This part is glued into a glider's wing with epoxy and holds a micro servo that must come out again from above. Datum: servo centre; x along its length, y along its shaft, z up from the gluing face.

- Servo body: x ±11.5, y -13 to 13, z 0 to 12; an output boss reaches y 14.2.
- Servo arm: turns about x -5.6, z 6, at y 14.4 to 19; its hub comes down to z 2.4. The lead leaves the servo's -x end at y -7.8 to -4.4, z 3.2 to 8.8.
- Tabs: to x ±15.8, y 6.8 to 7.8, full height. 2 mm holes at x ±14, z 6, open to the tab's ends by 1.2 mm slots.
- Two loose clamps, |x| 11.8 to 17.4, rest at z 6 behind y -2. Their 20° wedge faces, from y 3 (z 6) to y 4.1 (z 3), bear on this part and push the tabs toward +y, drawing down by up to 0.8.
- Clamp screws: 2 mm thread-forming, x ±15.4, y 0, tips at z 1.1.
- Load: 64 N along x, at y 18, z 11.
- Pocket 50 x 43 x 14 mm; damp.
- 1,500 a year.

The servo must be located without screws through its tabs, in a material that takes thread-forming screws. I mould the frame in PA6, with 0.6° of draft.

The window is 23.2 x 29.6 mm, long enough for the servo to drop in and slide 0.9 mm toward +y. A 1.96 mm peg enters one tab hole and fixes x and z. A 1.16 mm tongue enters the other tab's slot and fixes only z, so the nylon may swell along x. Blocks behind the tabs have pads without draft, so that the tabs lie flat.

The screw bosses slope at 20° for the wedges. Ahead of the heel they stop at z 5.2, which leaves the clamps their 0.8 mm of draw. The 1.6 mm pilots end 0.6 mm above the gluing face, so no epoxy reaches the screws. Cores from below thin the bosses.

The flange, 44 x 38 mm, falls from 1.8 to 0.7 mm at its rim. Epoxy grips nylon poorly, so four countersunk 2 mm holes key it.

CAD program (CadQuery, mm):

```python
"""Frame."""

import math
import cadquery as cq

CASE_T = 12
CASE_H = 26
TAB_Z, TAB_T, TAB_SPAN = 19.8, 1, 31.6
TAB_PITCH, TAB_HOLE, TAB_SLOT = 28, 2, 1.2  # micro servo mounting pattern
SMALL_LEAD_IN = 0.15
FRAME_L, FRAME_W, FRAME_H, FRAME_R = 44, 38, 12, 4
RIM_T, BEVEL_T, FLANGE_T, BEVEL_W, BAR_T = 0.7, 1.3, 1.8, 2.5, 0.9
DRAFT = 0.6
WINDOW_W, WINDOW_FROM, WINDOW_TO = 23.2, -14, 15.6
KEY_HOLE_X, KEY_HOLE_YS, KEY_HOLE_D, KEY_SINK_D = 16.2, (-6.3, -13.1), 2, 3.2
TAB_FRONT = TAB_Z - CASE_H / 2
TAB_BACK = TAB_FRONT + TAB_T
WALL_IN, WALL_OUT, WALL_END = 17.7, 18.9, 0.6
BLOCK_T, BLOCK_R = 2.2, 0.9
PAD_FROM, PAD_TO = 12, 16.5  # where the tab lies on it, the block has no draft
RIB_X, RIB_T, RIB_END, RIB_H, RIB_R = 16.9, 1.7, 14.4, 10.2, 2.2
BOSS_FROM, BOSS_TO, BOSS_H, BOSS_R = -3.7, 3, 6, 2.4
PEG_L, PEG_PLAY = 0.9, 0.04
PEG_X, PEG_D = -TAB_PITCH / 2, TAB_HOLE - PEG_PLAY
TONGUE_X, TONGUE_W, TONGUE_H = (TAB_SPAN + TAB_PITCH) / 4, (TAB_SPAN - TAB_PITCH) / 2, TAB_SLOT - PEG_PLAY
WEDGE = 20
HEEL_Y, TAKE_UP = -2, 0.8  # ahead of the heel the clamp stands clear of the boss: so much draw closes 0.29 of slack
HOLLOW_D, HOLLOW_H = 1.4, 3.9  # the bosses are cored from below
HOLLOWS = [(side * x, y) for side in (-1, 1) for x, y in ((13.2, -2.1), (13.2, 2.1), (17.3, 2.2))]
CLAMP_SCREW_X = 15.4
PILOT_D, PILOT_DEPTH = 1.6, 4.6  # blind, so that no epoxy reaches the screw
CLAMP_HOLE = 2.3


def level(z):
    return cq.Workplane("XY", origin=(0, 0, z))


def span(x0, x1, y0, y1, z=0):
    """A rectangle between these edges."""
    return level(z).center((x0 + x1) / 2, (y0 + y1) / 2).rect(x1 - x0, y1 - y0)


def rounded(length, width, radius):
    return cq.Sketch().rect(length, width).vertices().fillet(radius)


def side_view(points):
    """A prism across the whole frame, through these (y, z) points."""
    return cq.Workplane("YZ").polyline(points).close().extrude(FRAME_L, both=True)


def wedge_y(z):
    return BOSS_TO + (BOSS_H - z) * math.tan(math.radians(WEDGE))


def make_seat():
    """One side of the frame: block behind the tab, its rib, the sloping side wall and the screw boss."""
    inner, back = WINDOW_W / 2, TAB_BACK + BLOCK_T
    rib_in, rib_out = RIB_X - RIB_T / 2, RIB_X + RIB_T / 2
    plan = (
        cq.Sketch()
        .polygon([(inner, TAB_BACK), (WALL_IN, TAB_BACK), (WALL_IN, WALL_END), (WALL_OUT, WALL_END), (WALL_OUT, back),
                  (rib_out, back), (rib_out, RIB_END), (rib_in, RIB_END), (rib_in, back), (inner, back),
                  (inner, TAB_BACK)])
        .vertices(cq.selectors.BoxSelector((inner - 0.1, back - 0.1, -1), (rib_in + 0.1, back + 0.1, 1)))
        .fillet(BLOCK_R)
        .reset()
    )
    block = (
        cq.Workplane("XY")
        .placeSketch(plan)
        .extrude(FRAME_H, taper=DRAFT)
        .cut(side_view([(WALL_END, BOSS_H), (TAB_BACK, FRAME_H), (WALL_END, FRAME_H)]))
        .cut(side_view([(back, FRAME_H), (RIB_END, RIB_H), (RIB_END, FRAME_H)]))
        .edges(cq.selectors.NearestToPointSelector((RIB_X, RIB_END, RIB_H)))
        .fillet(RIB_R)
        .union(span(PAD_FROM, PAD_TO, TAB_BACK, TAB_BACK + BLOCK_T / 2).extrude(FRAME_H))
    )
    boss = (
        cq.Workplane("XY")
        .moveTo(inner, BOSS_FROM)
        .lineTo(WALL_OUT - BOSS_R, BOSS_FROM)
        .tangentArcPoint((WALL_OUT, BOSS_FROM + BOSS_R), relative=False)
        .lineTo(WALL_OUT, wedge_y(0))
        .lineTo(inner, wedge_y(0))
        .close()
        .extrude(BOSS_H, taper=DRAFT)
        .cut(side_view([(wedge_y(0), 0), (wedge_y(0), BOSS_H), (BOSS_TO, BOSS_H)]))
        .cut(span(0, WALL_IN, HEEL_Y, TAB_BACK, BOSS_H - TAKE_UP).extrude(TAKE_UP))
    )
    return block.union(boss)


def make_pegs():
    """The round peg at the -X end and the tongue at the +X end."""
    return (
        cq.Workplane("XZ", origin=(0, TAB_BACK, CASE_T / 2))
        .moveTo(PEG_X, 0)
        .circle(PEG_D / 2)
        .moveTo(TONGUE_X, 0)
        .rect(TONGUE_W, TONGUE_H)
        .extrude(PEG_L)
        .faces("<Y")
        .edges()
        .chamfer(SMALL_LEAD_IN)
    )


seat, pegs = make_seat(), make_pegs()
outline = rounded(FRAME_L, FRAME_W, FRAME_R)
platform = rounded(FRAME_L - 2 * BEVEL_W, FRAME_W - 2 * BEVEL_W, FRAME_R - 1)
bevel = (
    cq.Workplane("XY")
    .placeSketch(outline.moved(cq.Location((0, 0, RIM_T))), platform.moved(cq.Location((0, 0, BEVEL_T))))
    .loft()
)
frame = (
    cq.Workplane("XY")
    .placeSketch(outline)
    .extrude(RIM_T)
    .union(bevel)
    .union(level(BEVEL_T).placeSketch(platform).extrude(FLANGE_T - BEVEL_T, taper=40))
    .cut(span(-WINDOW_W / 2, WINDOW_W / 2, WINDOW_FROM, WINDOW_TO).extrude(FLANGE_T, taper=-DRAFT))
    .cut(span(-WALL_IN, WALL_IN, wedge_y(0), TAB_BACK).extrude(FLANGE_T, taper=-DRAFT))
    .cut(span(-WINDOW_W / 2, WINDOW_W / 2, TAB_BACK, FRAME_W, BAR_T).extrude(FLANGE_T, taper=-30))
    .union(seat)
    .union(seat.mirror("YZ"))
    .union(pegs)
)
frame = (
    frame.copyWorkplane(level(FLANGE_T))
    .pushPoints([(side * KEY_HOLE_X, y) for side in (-1, 1) for y in KEY_HOLE_YS])
    .cskHole(KEY_HOLE_D, KEY_SINK_D, 90)
)
frame = frame.cut(level(0).pushPoints(HOLLOWS).circle(HOLLOW_D / 2).extrude(HOLLOW_H))
frame = (
    frame.copyWorkplane(level(BOSS_H - TAKE_UP))
    .pushPoints([(-CLAMP_SCREW_X, 0), (CLAMP_SCREW_X, 0)])
    .cskHole(PILOT_D, CLAMP_HOLE, 60, depth=PILOT_DEPTH)
)

result = frame
```
